Design the plate on top of the robot's welded steel column, on which the pan-tilt camera head stands. The pan axis is the datum; x forward, in mm.

The column is a 40 square tube with 2 mm walls, its centre at x 42. The head's foot is round, 78 across, with M5 threads at x ±14, y ±31 and 4 mm dowels at x ±30, y −8. Its screws come from below. The head must return to the same bearing each time it is refitted. A bundle of three cables comes down on the axis.

The head weighs 9 kg. A person may push it with 200 N, 213 above the plate. During assembly the body's roof is lowered over column and plate, through an opening of 109 by 90. Rain is kept off. Quantity: 60 a year.

The head stands 42 mm behind the column, so this plate is a bracket in bending. At the tube's near face, x 22, the push gives 200 × 0.213 = 43 N m and the weight about 2 more. A plate 76 mm wide and 8 thick has 0.81 cm³ there, which makes some 55 MPa. S235 carries that easily and welds to the column.

The outline runs from x −38 to 66, or 104 by 76 mm. It covers the tube, supports nearly all of the foot, and passes the roof's opening.

A 24 mm hole on the axis lets the cables down beside the tube. The four 5.5 mm holes lie outside the tube's sides, so a key reaches the screws. Both dowels are off the centreline, so the head fits only one way round. The hole at x 30 is reamed to 4.02, because a laser-cut hole wouldn't locate its dowel. Two such round holes would leave the dowels less than 0.02 mm of play, while the 60 mm between them can stray by some 0.07 from plate to head, so some heads wouldn't go on. The hole at x −30 is therefore a slot 4.02 wide and 5 long, lying along x; it still holds the head's bearing. Outline and cable hole are cut by laser, the screw holes are drilled, and the slot is milled.

CAD program (CadQuery, mm):

```python
"""Column cap."""

import cadquery as cq

CLEAR = {2: 2.4, 3: 3.4, 4: 4.5, 5: 5.5, 6: 6.6, 8: 8.5}
COLUMN_PLATE_T = 8
COLUMN_CAP = (-104, 0, 76)
PAN_X = -66
NECK_SCREW = (14, 31)
NECK_DOWELS = ((-30, -8), (30, -8))
DOWEL_CLOSE, DOWEL_SLOT_L = 4.02, 5  # the dowels' distance strays by 0.07: the first has a slot, the second a close hole


def column_cap_slot():
    """Points at the second dowel, so that the first only keeps the head from turning."""
    return (
        cq.Workplane("XY")
        .pushPoints(NECK_DOWELS[:1])
        .slot2D(DOWEL_SLOT_L, DOWEL_CLOSE)
        .extrude(COLUMN_PLATE_T)
    )


t = COLUMN_PLATE_T

sheet = (
    cq.Workplane("XY")
    .center((COLUMN_CAP[0] + COLUMN_CAP[1]) / 2 - PAN_X, 0)
    .rect(COLUMN_CAP[1] - COLUMN_CAP[0], COLUMN_CAP[2])
    .extrude(t)
    .edges("|Z")
    .fillet(6)
)
sheet = sheet.cut(cq.Workplane("XY").circle(24 / 2).extrude(t))
sheet = sheet.cut(column_cap_slot())
sheet = sheet.cut(
    cq.Workplane("XY")
    .rarray(2 * NECK_SCREW[0], 2 * NECK_SCREW[1], 2, 2)
    .circle(CLEAR[5] / 2)
    .extrude(t)
)
sheet = sheet.cut(
    cq.Workplane("XY")
    .pushPoints(NECK_DOWELS[1:])
    .circle(DOWEL_CLOSE / 2)
    .extrude(t)
)

result = sheet
```
